The yoke joins one hydraulic cylinder to two steel arms that reach up to a pivot. Push is up to 49.9 kN, pull up to 24.4 kN. It is lifted by hand at assembly, so keep it light. Three a year; it works outdoors.

Datum: the cylinder's axis at the yoke's underside, z toward the pivot. The yoke swivels about z on a 45 mm journal, in two flanged bushes pressed in from below and above. They are 50 mm outside, reach 22 mm in, and have 62 mm flanges. The distance between the flanges' seats must be 48 mm within 0.04 mm.

The arms are 20 mm thick plates, with inner faces at y = ±80 and lower ends at z = 12, running from x = −42 to 75. The pivot is at x = 0, 223 mm up. The arms have to come off again on site.

The load comes in round the journal and leaves at both sides, so the yoke is a short beam. I use a plain block of aluminium 6061-T6, 117 × 160 × 48 mm, milled from all sides. Full push bends it across the 50 mm bore with about 65 MPa.

Push must not hang on screws. A ledge 8 mm wide and 12 mm high runs along each side, and the arms stand on it. Each ledge takes 25 kN at about 29 MPa.

For pull, each side has a 10 mm dowel seat in line with the pivot and three M10 threads, 18 mm deep. If the dowel alone took half of 24.4 kN, its 12 mm of seat, about 10 mm after the chamfers, would see 120 MPa. The dowel also places the arm, so both pivot eyes come back in line after removal.

The bore runs straight through, with a lead-in at each end for the bushes. Upper and lower faces are held to 48 mm within 0.04 mm.

The model, in build123d:

```python
"""Rear yoke."""

import math
from typing import NamedTuple
from build123d import *

class Thread(NamedTuple):
    d: float
    pitch: float
    core: float


M10 = Thread(10, 1.5, 8.5)
DRILL_POINT, POINTED_DRILLS = 140, 25  # wider drills are flat-bottomed
LEAD_IN = 0.8
UP, DOWN = (0, 0, 1), (0, 0, -1)
STANDING = (Align.CENTER, Align.CENTER, Align.MIN)


class Holes(NamedTuple):
    """Like holes that enter at spots and run along way."""
    kind: str
    spots: list
    way: tuple
    d: float
    depth: float
    thread: Thread = None
    thread_depth: float = 0
    slope: float = 0


def tapped(spots, way, thread, thread_depth, depth=None):
    return Holes("tapped", spots, way, thread.core, depth or math.ceil(thread_depth + 3 * thread.pitch), thread, thread_depth)


def fitted(spots, way, d, depth):
    """H7, flat-bottomed or through, with a lead-in."""
    return Holes("fitted", spots, way, d, depth)


def reamed(spots, way, d, depth):
    """H7, with a lead-in, ending in the drill's point."""
    return Holes("reamed", spots, way, d, depth)


def point_length(d):
    return d / 2 / math.tan(math.radians(DRILL_POINT / 2)) if d <= POINTED_DRILLS else 0


def flare(length, slope):
    """What a cone gains in radius."""
    return length * math.tan(math.radians(slope))


def cut_holes(table):
    for holes in table:
        r, depth = holes.d / 2, holes.depth
        wall = [(r, 0), (r, depth), (0, depth + (0 if holes.kind in ("recessed", "fitted", "coned") else point_length(holes.d)))]
        if holes.kind == "tapped":
            full = holes.thread_depth
            wall[:2] = [(holes.thread.d / 2, 0), (holes.thread.d / 2, full), (r, full)] + [(r, depth)] * (depth > full)
        if holes.kind in ("fitted", "reamed"):
            wall[:1] = [(r + LEAD_IN, 0), (r, LEAD_IN)]
        if holes.kind == "coned":
            wall[0] = (r + flare(depth, holes.slope), 0)
        cutter = Solid.revolve(Face(Wire.make_polygon([(0, 0, 0), *((x, 0, z) for x, z in wall)])), 360, Axis.Z)
        with Locations(*(Plane(spot, z_dir=holes.way) for spot in holes.spots)):
            add(cutter, mode=Mode.SUBTRACT)


def block(x0, x1, y0, y1, z0, z1, mode=Mode.ADD):
    with Locations(((x0 + x1) / 2, (y0 + y1) / 2, z0)):
        Box(abs(x1 - x0), abs(y1 - y0), z1 - z0, align=STANDING, mode=mode)


FLANGE = 2
SWIVEL_BUSH = (45, 50, 24, 62)
SWIVEL_WEB = 48
LEDGE_H, LEDGE_OUT = 12, 8
HUB_X = 78
DOWEL_SEAT = 9.98
DOWEL_DEPTH = 12
REAR_YOKE_X = (-42, 75)
ELBOW_IN = HUB_X + FLANGE
ELBOW_SCREWS, ELBOW_DOWEL = [(-26, 30), (26, 30), (54, 30)], (0, 30)


def yoke_side_holes(y, screws, dowel):
    way = (0, -math.copysign(1, y), 0)
    return [tapped([(x, y, z) for x, z in screws], way, M10, 18), reamed([(dowel[0], y, dowel[1])], way, DOWEL_SEAT, DOWEL_DEPTH + 2)]


SWIVEL_BORE = [fitted([(0, 0, 0)], UP, SWIVEL_BUSH[1], SWIVEL_WEB), fitted([(0, 0, SWIVEL_WEB)], DOWN, SWIVEL_BUSH[1], 1)]
REAR_YOKE_HOLES = [*SWIVEL_BORE, *(holes for y in (-ELBOW_IN, ELBOW_IN) for holes in yoke_side_holes(y, ELBOW_SCREWS, ELBOW_DOWEL))]

with BuildPart() as part:
    block(*REAR_YOKE_X, -ELBOW_IN, ELBOW_IN, 0, SWIVEL_WEB)
    block(*REAR_YOKE_X, -ELBOW_IN - LEDGE_OUT, ELBOW_IN + LEDGE_OUT, 0, LEDGE_H)
    cut_holes(REAR_YOKE_HOLES)

result = part.part
```
